Two refillable 50 ml buffer bottles go with each laboratory pH meter, and each needs a screw closure: 6,000 a year in all. The bottle's neck is 27.4 mm across its thread, with 3.18 mm pitch over the top 10 mm, and runs straight for 18 mm below the rim. A soft disc lies between the rim and the closure and is 1.4 mm thick when tightened. Users open it with wet gloves, by about 450 N mm of torque, and the buffer must neither dry out nor be contaminated.

Polypropylene does not react with buffers and is slightly elastic, which suits a thread that is opened daily. The cap is injection moulded on a core that unscrews.

The bore is 27.4 mm and stays straight for 11.4 mm: 1.4 mm for the squeezed disc and 10 mm for the thread. Below that it widens by 0.25 mm a side, which helps the cap onto the neck.

At 20 mm overall, with a 2 mm top, the skirt ends about 1.4 mm short of the end of the neck's straight part. The disc therefore takes the tightening force, and the skirt never bottoms first.

The wall tapers from 2.5 mm above the lower band to 2.3 mm at the top, and is 0.2 mm thinner in the flutes. Thirty shallow flutes give grip to wet gloves at 450 N mm. They run out at the top, so they leave the mould in line with the core. A plain band 33.6 mm across finishes the lower rim, and the top edge has a 2 mm radius.

The model, in CadQuery:

```python
"""Bottle cap, top up: z = 0 on its ceiling, 1.4 above the neck's rim when tightened."""

from math import radians, tan
import cadquery as cq

NECK_D = 27.4
LID_H = 20
LID_WALL = 2
NECK_THREAD_L = 10
LINER_SET = 1.4


def lean(height, angle):
    return height * tan(radians(angle))


def drafted(d, bottom, top, draft):
    """A round of diameter d at its bottom, which widens upward by the draft."""
    return cq.Solid.makeCone(d / 2, d / 2 + lean(top - bottom, draft), top - bottom, cq.Vector(0, 0, bottom))


bore = NECK_D
height = LID_H
threaded = NECK_THREAD_L + LINER_SET
shoulder = 2
flutes = 30

r, bottom = bore / 2 + LID_WALL + 0.6, LID_WALL - height
cap = (
    cq.Workplane("XZ")
    .polyline([(0, 0), (bore / 2, 0), (bore / 2, -threaded), (bore / 2 + 0.25, bottom), (r + 0.5, bottom), (r + 0.4, bottom + 2.5), (r, bottom + 3),
               (r - 0.35, LID_WALL), (0, LID_WALL)])
    .close()
    .revolve(360, (0, 0), (0, 1))
    .faces(">Z").edges().fillet(shoulder)
)

flute = drafted(6, bottom + 3.5, 3, 1.2)
cap = cap.cut(
    cq.Workplane("XY")
    .polarArray(r + 2.8, 0, 360, flutes)
    .eachpoint(lambda loc: flute.moved(loc))
)

result = cap
```
